- Covers a ring of ten brittle arc magnets, so that no chip or loose magnet can jam the rotor of a magnetic coupling.
- The magnet ring is 26.4 mm across and 17 long, within tolerances that make it slightly uneven. Each magnet weighs 3.3 g, with its centre about 11.4 mm from the axis.
- It turns at 2,300 r/min in oil, inside a fixed can of 27.7 mm bore.
- The magnets pull on a second ring outside the can. Every tenth of a millimetre added between the rings costs torque, and the field must pass through the cover.
- 350 a year.

Between magnets and can there is 0.65 mm on the radius, to be shared by bond, cover and oil. I give the epoxy 0.075, which takes up the uneven magnets, the wall 0.325 and the oil 0.25.

The load is small: 0.0033 kg × 0.0114 m × (241 rad/s)² = 2.2 N a magnet. The wall is therefore set by what can be turned and handled, not by strength. Magnetic steel would short the poles, so it is 316.

The tube is 27.2 mm outside, 26.55 inside and 17 long, flush with the magnets. The outside is finished while the wall is still thick, the bore comes last, and then the sleeve is parted off. A 0.15 mm chamfer inside one end leads it over the magnets.

The model, in CadQuery:

```python
"""Magnet sleeve."""

import cadquery as cq

INNER_MAGNET_L = 17
MAGNET_PLAY = 0.15
INNER_MAGNET_D = (19, 26.4)
SLEEVE_D = 27.2
SLEEVE_BORE = INNER_MAGNET_D[1] + MAGNET_PLAY


sleeve = (
    cq.Workplane("XY")
    .circle(SLEEVE_D / 2)
    .circle(SLEEVE_BORE / 2)
    .extrude(INNER_MAGNET_L)
    .faces(">Z")
    .edges(cq.selectors.RadiusNthSelector(0))
    .chamfer(0.15)
)

result = sleeve
```
